People carry a filled lunch stack by this grip, with up to 75 N hanging from it. It sits above a pair of wires; heights are from the plane of their centres, lengths from the grip's middle.

What it fits:
- two upright steel legs, 11.5 mm wide and 1.21 mm thick, outer faces at 45.1 mm, tops at 30.6 mm; each has a threaded collar, 5.2 mm across, 0.6 mm proud on its inner side, 25.5 mm up;
- an M4 × 8 screw into each collar from outside;
- a polished steel strip, 10.6 × 0.46 mm, that covers the back from screw to screw;
- a lid handle below, its top 7.6 mm up.

What the user needs: a finger space of 65 × 22 mm above the lid handle, no sharp edges, comfort with a hot stack. The top may be up to 70 mm high. Washing at 70 °C. 100,000 a year.

Comfort, low heat flow and this volume suit an injection moulding, in black polypropylene, which stands the wash. The grip is an arch 101 mm long and 17.5 mm wide, its top 46 mm up. The opening is 77 mm wide, with three scallops for the fingers. The ridges between them are over 33 mm up, more than 25 mm above the lid handle.

A solid arch would sink and cool slowly, so it is cored from the back, leaving 3 mm over the fingers and 3 to 4 mm at the sides. The steel strip hides the coring, in a groove 0.7 mm deep that keeps its edges below the surface.

Slots of 1.5 × 11.8 mm take the legs, with a deeper keyway for collar and screw tip. The screw draws each leg against a 4.8 mm end wall; half the load on it is only 37.5 / (4 × 4.8) = 2.0 MPa. The sides have 1° of draft, and their finger edges are rounded.

The model, in FreeCAD:

```python
"""Grip."""

from math import cos, pi, radians, sin, sqrt, tan
import FreeCAD as App
import Part
from FreeCAD import Vector

CROWN_FLAT, LAND = 3, 1  # half the flat that a crowned strip is carried by in its die, and the flat between two bends
BRACKET_T = 1.21
LEG_X = 44.5
LEG_W = 11.5
LEG_TOP = 30.6
GRIP_Z = 17.5
GRIP_W = 17.5
GRIP_TOP = 46
GRIP_EDGE = 1.2
DRAFT = 1
BACK_R, BACK_ANGLE, BACK_CORNER_R, BEVEL_H, BEVEL_W = 200, 10, 13.5, 2.3, 1.2
OPENING_X, OPENING_R, SCALLOP_Z, CUSP_X, CUSP_Z, CUSP_R = 38.5, 6, 36.2, 14.3, 33, 4
GRIP_WALL, POCKET_X, POCKET_Z, POCKET_W, POCKET_R = 3, 46.5, 29.2, 8.6, 0.8  # coring
SLOT_T, SLOT_PLAY, KEYWAY_T, KEYWAY_W = 1.5, 0.15, 3.4, 5.6  # slots for the legs, with room for collar and screw
TRIM_T, TRIM_W, TRIM_Z, GROOVE_DEPTH, GROOVE_PLAY = 0.46, 10.6, 20.5, 0.7, 0.3
SCREW_Z = 25.5
SCREW_HOLE = 4.3

BACK_TURN = radians(BACK_ANGLE)
SCREW_X = (
    CROWN_FLAT + BACK_R * sin(BACK_TURN) + LAND * cos(BACK_TURN) + BACK_CORNER_R * (1 - sin(BACK_TURN)) + TRIM_T
)


def mirrored(point):
    """The same point on the other side of the grip's middle."""
    return Vector(-point.x, point.y, point.z)


def symmetric_face(half, crossing, closing):
    """A face in the XZ plane, from one half of its outline and the two segments that cross the middle.

    Two points make a line, three make an arc.
    """
    other_half = [[mirrored(p) for p in reversed(segment)] for segment in reversed(half)]
    segments = half + [crossing] + other_half + [closing]
    edges = [(Part.Arc if len(s) == 3 else Part.LineSegment)(*s).toShape() for s in segments]
    return Part.Face(Part.Wire(edges))


def grip_back(height):
    """All that lies under the grip's back, at this height over the floor of the groove."""
    back_r, corner_r = BACK_R + height, BACK_CORNER_R + height
    x0, z0 = CROWN_FLAT, GRIP_TOP - GROOVE_DEPTH + height
    x1, z1 = x0 + back_r * sin(BACK_TURN), z0 - back_r * (1 - cos(BACK_TURN))
    x2, z2 = x1 + LAND * cos(BACK_TURN), z1 - LAND * sin(BACK_TURN)
    x3, z3 = x2 + corner_r * (1 - sin(BACK_TURN)), z2 - corner_r * cos(BACK_TURN)
    p0, p1, p2, p3 = Vector(x0, 0, z0), Vector(x1, 0, z1), Vector(x2, 0, z2), Vector(x3, 0, z3)
    foot = Vector(x3, 0, GRIP_Z)
    half_turn = BACK_TURN / 2
    back_middle = Vector(x0 + back_r * sin(half_turn), 0, z0 - back_r * (1 - cos(half_turn)))
    corner_turn = (BACK_TURN + pi / 2) / 2
    corner_middle = Vector(x3 - corner_r * (1 - sin(corner_turn)), 0, z3 + corner_r * cos(corner_turn))
    return symmetric_face(
        [[p0, back_middle, p1], [p1, p2], [p2, corner_middle, p3], [p3, foot]],
        [foot, mirrored(foot)],
        [mirrored(p0), p0],
    )


def grip_opening(growth=0):
    """The room for the fingers, with its three scallops; growth widens it all round."""
    corner = Vector(OPENING_X, 0, CUSP_Z + 1)
    cusp = Vector(CUSP_X, 0, CUSP_Z)
    outer = Part.Circle(corner, Vector(2 * CUSP_X, 0, SCALLOP_Z), cusp)
    inner = Part.Circle(cusp, Vector(0, 0, SCALLOP_Z), mirrored(cusp))
    outer_c, inner_c = outer.Center, inner.Center

    # round between the leaning side and the outer scallop
    lean = radians(3 * DRAFT)
    along, out = Vector(-sin(lean), 0, cos(lean)), Vector(cos(lean), 0, sin(lean))
    start = corner - out * OPENING_R
    reach = start - outer_c
    rise = sqrt((outer.Radius - OPENING_R) ** 2 - reach.dot(out) ** 2) - reach.dot(along)
    corner_c = start + along * rise
    up = (corner_c - outer_c).normalize()
    corner_r = OPENING_R + growth
    side_end = corner_c + out * corner_r
    corner_middle = corner_c + (out + up).normalize() * corner_r
    outer_start = corner_c + up * corner_r
    foot = Vector(side_end.x + side_end.z * tan(lean), 0, 0)

    # round on the cusp between two scallops
    inner_r, outer_r = inner.Radius + CUSP_R, outer.Radius + CUSP_R
    span = outer_c - inner_c
    distance = span.Length
    span.normalize()
    advance = (inner_r**2 - outer_r**2 + distance**2) / (2 * distance)
    cusp_c = inner_c + span * advance + Vector(-span.z, 0, span.x) * sqrt(inner_r**2 - advance**2)
    to_outer = (outer_c - cusp_c).normalize()
    to_inner = (inner_c - cusp_c).normalize()
    cusp_r = CUSP_R - growth
    outer_end = cusp_c + to_outer * cusp_r
    cusp_middle = cusp_c + (to_outer + to_inner).normalize() * cusp_r
    inner_start = cusp_c + to_inner * cusp_r

    return symmetric_face(
        [
            [foot, side_end],
            [side_end, corner_middle, outer_start],
            [outer_start, outer_c + Vector(0, 0, outer.Radius + growth), outer_end],
            [outer_end, cusp_middle, inner_start],
        ],
        [inner_start, Vector(0, 0, SCALLOP_Z + growth), mirrored(inner_start)],
        [mirrored(foot), foot],
    )


def polygon_face(points):
    """A face through these points."""
    return Part.Face(Part.makePolygon(points + points[:1]))


def drafted(outline, width, draft):
    """An outline, this wide at the grip's ends; its sides lean in toward the back by the draft."""
    top = 2 * GRIP_TOP
    low = width / 2 + GRIP_Z * tan(radians(draft))
    high = width / 2 - (top - GRIP_Z) * tan(radians(draft))
    x = -2 * SCREW_X
    wedge = polygon_face(
        [Vector(x, -low, 0), Vector(x, low, 0), Vector(x, high, top), Vector(x, -high, top)]
    ).extrude(Vector(4 * SCREW_X, 0, 0))
    body = outline.translated(Vector(0, width, 0)).extrude(Vector(0, -2 * width, 0))
    return body.common(wedge).Solids[0]


def both_ends(shape):
    """A shape and its mirror image at the grip's other end."""
    return shape.fuse(shape.mirror(Vector(0, 0, 0), Vector(1, 0, 0)))


def grip_slots(thick, wide, top):
    """The coring opens the top of each leg's slot; the screw sets the leg's height and draws it against the outer wall."""
    growth = 2 * (top - GRIP_Z) * tan(radians(0.6 * DRAFT))
    x = LEG_X + BRACKET_T / 2 - thick / 2
    sections = []
    for length, width, z in ((thick, wide, top), (thick + growth, wide + growth, GRIP_Z)):
        sections.append(Part.makePlane(length, width, Vector(x - length / 2, -width / 2, z)).OuterWire)
    return both_ends(Part.makeLoft(sections, True))


arch = grip_back(GROOVE_DEPTH).cut(grip_opening())

groove_z = TRIM_Z - GROOVE_PLAY
groove = polygon_face(
    [
        Vector(-1.5 * SCREW_X, 0, groove_z),
        Vector(1.5 * SCREW_X, 0, groove_z),
        Vector(1.5 * SCREW_X, 0, groove_z + GRIP_TOP),
        Vector(-1.5 * SCREW_X, 0, groove_z + GRIP_TOP),
    ]
).cut(grip_back(0))

pocket_floor_x = POCKET_X - GRIP_TOP * tan(radians(DRAFT))
pocket = polygon_face(
    [
        Vector(-pocket_floor_x, 0, POCKET_Z),
        Vector(pocket_floor_x, 0, POCKET_Z),
        Vector(POCKET_X, 0, POCKET_Z + GRIP_TOP),
        Vector(-POCKET_X, 0, POCKET_Z + GRIP_TOP),
    ]
).cut(grip_opening(GRIP_WALL))

coring = drafted(pocket, POCKET_W, -DRAFT)
coring = coring.makeFillet(
    POCKET_R,
    [
        e
        for e in coring.Edges
        if abs(e.CenterOfMass.y) > POCKET_W / 3 and e.CenterOfMass.z < GRIP_TOP + GRIP_Z
    ],
)


def is_back(edge):
    """Whether an edge of the grip's side runs along the back."""
    middle = edge.valueAt((edge.FirstParameter + edge.LastParameter) / 2)
    return middle.z > SCALLOP_Z + GRIP_WALL or abs(middle.x) > POCKET_X


grip = drafted(arch, GRIP_W, DRAFT)
for end in (-1, 1):  # each side is rounded toward the fingers and bevelled toward the back
    flank = max(grip.Faces, key=lambda f: end * f.CenterOfMass.y)
    fingers = [
        e
        for e in flank.Edges
        if GRIP_Z + 1 < e.CenterOfMass.z < SCALLOP_Z + 1 and abs(e.CenterOfMass.x) < LEG_X
    ]
    grip = grip.makeFillet(GRIP_EDGE, fingers)
    flank = max(grip.Faces, key=lambda f: end * f.CenterOfMass.y)
    back = [e for e in flank.Edges if is_back(e)]
    # makeChamfer lays its first length on the first face of the edge; BEVEL_H belongs on the flank
    first = grip.ancestorsOfType(back[0], Part.Face)[0]
    if first.isSame(flank):
        grip = grip.makeChamfer(BEVEL_H, BEVEL_W, back)
    else:
        grip = grip.makeChamfer(BEVEL_W, BEVEL_H, back)

grip = grip.cut(drafted(groove, TRIM_W + GROOVE_PLAY, -DRAFT / 2))
grip = grip.cut(coring)
grip = grip.cut(grip_slots(SLOT_T, LEG_W + 2 * SLOT_PLAY, LEG_TOP))
grip = grip.cut(grip_slots(KEYWAY_T, KEYWAY_W, SCREW_Z + KEYWAY_W / 2))

screw_hole = Part.makeCylinder(SCREW_HOLE / 2, SCREW_X - LEG_X, Vector(LEG_X, 0, SCREW_Z), Vector(1, 0, 0))
grip = grip.cut(both_ends(screw_hole))

result = grip
Part.show(result)
```
